A 6 kg battery slides on two rods inside a dry underwater hull, and this piece supports the rods' free ends. Datum is the plane of those ends. The rods are 9.525 mm thick, tapped M4, 58 mm either side of the axis and 2 mm above it. The piece is pushed aft into a ring of 138 mm bore, which reaches from the datum to 25 mm aft and opens to 143 mm over 5 mm ahead; until then the rods sag 3 mm. At its aft stop the battery presses two rubber rings, 17 mm across and round the rods, on this piece with up to 450 N in all. Two panel sockets, M20 to port and M24 to starboard, must face aft 77 mm behind the datum, 20 mm off centre and 22 mm up, inside a 111 mm passage. A 17.5 mm conduit ends here 32 mm to port and 35.5 mm up; battery leads pass opposite. It also holds an M5 limit switch 45 mm to starboard and 12 mm up, and an M4 leak probe 60 mm down. Make 20 yearly.

This one piece must guide, carry and hold connectors, at light load: each rod brings less than 30 N of weight. The stop adds 225 N along each rod, which puts about 8 MPa on the nylon under its screw's head, where PA12 bears 40. Sintered PA12 joins these shapes without tooling and slides in the metal ring without scoring it.

The body is a cup of 137.4 mm diameter with 3 mm walls and a 4 mm floor, so it has 0.3 mm of play all round. Its aft end tapers by 8 mm in radius over 10 mm, well over the rods' 3 mm sag, and lifts them as it goes in.

The rods stand 4 mm deep in the floor, each held by a countersunk M4 from behind in an 18 mm boss.

A tower carries the socket panel, 80 x 36 x 7 mm, on a 3 mm shelf and web. Its rounded corners stay 52.4 mm from the axis and pass the 111 mm bore. Hexagon pockets keep the panel nuts from turning.

Two 17.8 mm holes take conduit and battery leads. Bosses hold threaded inserts for switch and probe, and a 40 mm opening lets the probe's lead pass.

The part in CadQuery (millimetres):

```python
"""Slide foot. Carries the rods' aft ends. Its cone lifts their sag of 3 into the spigot ring, and its tower holds the sockets in that ring's mouth.

X runs forward, Y to port and Z up from the hull's axis. The rods' ends, the brief's datum, lie at X = 6."""

import math
import cadquery as cq

X_JOINT = 953  # the hull joint, 35 aft of the rods' ends; this and the other X_ places count along the whole vehicle
SEAL_BORE = 138
SPIGOT_LENGTH = 44
ROD_D = 9.525
ROD_Y = 58
ROD_Z = 2
SLIDE_FOOT = 10
X_SLIDE_REAR = X_JOINT + 29
SWITCH_AT = (-45, 12)
WAY_Y = 32
WAY_Z = 35.5
CONDUIT_D = 17.462
JOINT_SOCKETS = {"Trunk": (1, 20, 23, 24), "Battery": (-1, 24, 27, 28)}
SOCKET_Y = 20
SOCKET_Z = 22
PANEL = 7
PANEL_NUT = 3
X_SOCKETS = X_JOINT - SPIGOT_LENGTH + 2
LEAK_Z = -60


def rod(d, start, end, places):
    """Cylinders along X, at the (y, z) places."""
    return cq.Workplane("YZ", origin=(start, 0, 0)).pushPoints(places).circle(d / 2).extrude(end - start)


ROD_SPOTS = [(side * ROD_Y, ROD_Z) for side in (-1, 1)]
WAY_SPOTS = [(side * WAY_Y, WAY_Z) for side in (-1, 1)]
FOOT_D, FOOT_FLOOR, FOOT_PILOT, FOOT_TIP, FOOT_CONE, FOOT_WALL = SEAL_BORE - 0.6, SLIDE_FOOT - 4, -8, -18, 8, 3
# outside and bore as (x, diameter) with x rising
FOOT_OUTSIDE = [(FOOT_TIP, FOOT_D - 2 * FOOT_CONE), (FOOT_PILOT, FOOT_D), (SLIDE_FOOT - 3, FOOT_D), (SLIDE_FOOT, FOOT_D - 6)]
FOOT_BORE = [(FOOT_TIP, FOOT_D - 2 * (FOOT_CONE + FOOT_WALL)), (FOOT_PILOT + 1, FOOT_D - 2 * FOOT_WALL), (FOOT_FLOOR - 1, FOOT_D - 2 * FOOT_WALL),
             (FOOT_FLOOR, FOOT_D - 2 * FOOT_WALL - 2), (FOOT_FLOOR, 0), (SLIDE_FOOT, 0)]
PANEL_X, PANEL_SIZE = X_SOCKETS - X_SLIDE_REAR, (80, 36)

low = SOCKET_Z - PANEL_SIZE[1] / 2

# cup
foot = (
    cq.Workplane("XY")
    .polyline([(x, d / 2) for x, d in FOOT_BORE + FOOT_OUTSIDE[::-1]])
    .close()
    .revolve(360, (0, 0, 0), (1, 0, 0))
)

# tower: the panel, its shelf and its ribs
panel = (
    cq.Workplane("XY", origin=(PANEL_X, 0, SOCKET_Z))
    .box(PANEL, *PANEL_SIZE, centered=(False, True, True))
    .edges("|X")
    .fillet(10)
)
shelf = cq.Workplane("XY", origin=(PANEL_X, 0, low)).box(
    FOOT_FLOOR - PANEL_X, 60, FOOT_WALL, centered=(False, True, False)
)
rib = cq.Workplane("XY", origin=(PANEL_X, 0, low)).box(
    FOOT_FLOOR - PANEL_X, FOOT_WALL, PANEL_SIZE[1], centered=(False, True, False)
)
web = cq.Workplane("XY", origin=(FOOT_PILOT, 0, low)).box(
    FOOT_FLOOR - FOOT_PILOT, FOOT_WALL, FOOT_D / 2 - low - 2, centered=(False, True, False)
)
foot = foot.union(panel).union(shelf).union(rib).union(web)

# sockets, with pockets for their nuts
for side, d, _, flats in JOINT_SOCKETS.values():
    spot = (side * SOCKET_Y, SOCKET_Z)
    nut = (
        cq.Workplane("YZ", origin=(PANEL_X + PANEL, 0, 0))
        .center(*spot)
        .polygon(6, (flats + 0.4) / math.cos(math.radians(30)))
        .extrude(-PANEL_NUT)
    )
    foot = foot.cut(rod(d + 0.4, PANEL_X, PANEL_X + PANEL, [spot])).cut(nut)

# rod ends and their screws
foot = (
    foot.union(rod(18, 0, SLIDE_FOOT - 3, ROD_SPOTS))
    .cut(rod(ROD_D + 0.3, FOOT_FLOOR, SLIDE_FOOT, ROD_SPOTS))
    .cut(rod(9.2, FOOT_TIP, 0, ROD_SPOTS))
    .copyWorkplane(cq.Workplane("ZY"))
    .pushPoints([(z, y) for y, z in ROD_SPOTS])
    .cskHole(4.5, 9.2, 90, depth=SLIDE_FOOT)
)

# conduits, switch, middle opening and leak probe
foot = (
    foot.union(rod(CONDUIT_D + 6, 0, SLIDE_FOOT, WAY_SPOTS))
    .cut(rod(CONDUIT_D + 0.3, 0, SLIDE_FOOT, WAY_SPOTS))
    .union(rod(12, 2, SLIDE_FOOT, [SWITCH_AT]))
    .cut(rod(6, 2, SLIDE_FOOT, [SWITCH_AT]))
    .cut(rod(40, 0, SLIDE_FOOT, [(0, -27)]))
    .union(rod(12, 0, SLIDE_FOOT, [(0, LEAK_Z)]))
    .cut(rod(5, SLIDE_FOOT - 8, SLIDE_FOOT, [(0, LEAK_Z)]))
)

result = foot
```
